Two of these parts hold a level round handle bar off the front of a lathe's sliding door.

- Datum: the door's flat outer face. It has two 9 mm holes at the same height, 240 mm apart.
- The bar is aluminium, 36 mm in diameter. At each hole it has a flat, 13 mm from its axis, 26 mm long and 25 mm wide, with an M8 thread in the middle.
- A hand needs at least 30 mm between bar and door.
- The bar's front must stay within 120 mm of the door, level with the control panel beside it.
- The operator pushes the door sideways with up to 50 N, and may hold the bar at one end only.
- Oily hands and coolant mist.
- 240 a year.

Each post is a plain sleeve that an M8 screw pulls tight between the door and the bar's flat. It is turned on the end of aluminium bar and parted off, which suits 240 a year, and anodised against coolant and hands.

The flat lies 18 - 13 = 5 mm below the bar's surface. A length of 37 mm therefore leaves 32 mm for the fingers.

The outside is 25 mm, as wide as the flat, so the post's end spans it without standing out at the sides. Being round, it leaves the flat's four corners bare, and 0.5 mm free at each end of the 26 mm length. This width also steadies the handle. If one post takes the whole 50 N at the bar's axis, 50 mm from the door, the moment is 2,500 N mm. The screw then needs only 2,500 / 12.5 = 200 N of pull to keep the post from tipping. Bending stress at the foot is 2,500 / 1,508 = 1.7 N/mm².

The 9 mm bore lets the M8 screw through and matches the door's hole.

The part in CadQuery (millimetres):

```python
"""Handle post."""

import cadquery as cq

DOOR_Y = 45
HANDLE_FLAT = 13
HANDLE_Y = -5

bore = 9
outside = 25
width = DOOR_Y - HANDLE_Y - HANDLE_FLAT

result = cq.Workplane("XY").circle(outside / 2).circle(bore / 2).extrude(width)
```
